A zoom camera rides on top of a robot's forearm and looks along it at the gripper. It is a 70 g cylinder, 34 mm across and 60 mm long behind its front rim, and its lead leaves at the back. The housing must hold it, shield the lead and survive being scraped under parked cars. The forearm's top is flat and 48 mm wide. Measuring forward from the rear of two M3 threads, the front one is at 100 mm, and the lead enters the forearm at 18 mm through a grommet with a 12 mm collar that stands 2 mm high. The housing may reach 8 mm past either screw. It lives outdoors at -20 to +50 °C. We build 150 robots a year, with one camera each.

A tube with a foot, a blind bore and a side passage would need a mould with slides. At 150 a year I have it sintered from black nylon powder, which is tough and needs no tool.

The tube is 41 mm across and 84 mm long. The camera glues into a 34.3 mm bore, 60 mm deep, and stops on a shoulder where the bore drops to 31 mm. The wall is 3.35 mm. Behind the camera 21 mm stay free for the lead to bend down through a 13 mm hole, which also swallows the grommet's collar. The rear end is closed, 3 mm thick and rounded, so it slides under obstacles.

The camera's axis lies 20.2 mm above the forearm, as low as a 3 mm wall under the bore allows. A narrow foot, 3 mm thick, reaches out past both ends to the two screws, where a driver has free access.

CAD program (FreeCAD, mm):

```python
"""Camera housing. x runs forward along the forearm and y up: the rear screw is at x = 134, the forearm's top at y = 27."""

import FreeCAD as App
import Part
from FreeCAD import Vector

CLEAR = {2: 2.4, 2.5: 2.9, 3: 3.4, 4: 4.5, 5: 5.5}
LEAD_IN = 0.4
FOREARM_TOP = 27
ARM_CAMERA_X, ARM_CAMERA_Y, ARM_CAMERA_D = (139, 223), 47.2, 41
ARM_CAMERA_SCREWS = (134, 234)
ARM_CAMERA_PORT, CAMERA_GROMMET = 152, (9, 6)  # the lead's grommet: hole, bore

X, Y = Vector(1, 0, 0), Vector(0, 1, 0)


def pad(x0, x1, z0, z1, height, r):
    """A plate on the forearm's top with rounded corners."""
    box = Part.makeBox(x1 - x0, height, z1 - z0, Vector(x0, FOREARM_TOP, z0))
    return box.makeFillet(r, [e for e in box.Edges if e.BoundBox.YLength > height / 2])


def barrel(diameter, x0, x1):
    """A cylinder along the camera's axis."""
    return Part.makeCylinder(diameter / 2, x1 - x0, Vector(x0, ARM_CAMERA_Y, 0), X)


def seat(mouth, diameter, depth):
    """A bore with a lead-in."""
    bore = barrel(diameter, mouth - depth, mouth - LEAD_IN)
    lead = Part.makeCone(diameter / 2, diameter / 2 + LEAD_IN, LEAD_IN,
                         Vector(mouth - LEAD_IN, ARM_CAMERA_Y, 0), X)
    return [bore, lead]


def hole(diameter, x, depth):
    """A hole up from the forearm's top."""
    return Part.makeCylinder(diameter / 2, depth, Vector(x, FOREARM_TOP, 0), Y)


back, front = ARM_CAMERA_X

housing = barrel(ARM_CAMERA_D, back, front)
housing = housing.makeFillet(4, [e for e in housing.Edges if abs(e.CenterOfMass.x - back) < 1e-3])
housing = housing.makeChamfer(1, [e for e in housing.Edges if abs(e.CenterOfMass.x - front) < 1e-3])

housing = housing.fuse(pad(back + 2, front - 2, -11, 11, 6, 3))
housing = housing.fuse(pad(ARM_CAMERA_SCREWS[0] - 5, ARM_CAMERA_SCREWS[1] + 5, -6, 6, 3, 5))

pockets = [Part.makeBox(front - back + 40, 5, 60, Vector(back - 20, FOREARM_TOP - 5, -30))]
pockets += seat(front, 34.3, 60)
pockets.append(barrel(31, back + 3, front))
pockets.append(hole(CAMERA_GROMMET[0] + 4, ARM_CAMERA_PORT, 10))
pockets += [hole(CLEAR[3], x, 3) for x in ARM_CAMERA_SCREWS]
for pocket in pockets:
    housing = housing.cut(pocket)

result = housing.removeSplitter()
Part.show(result)
```
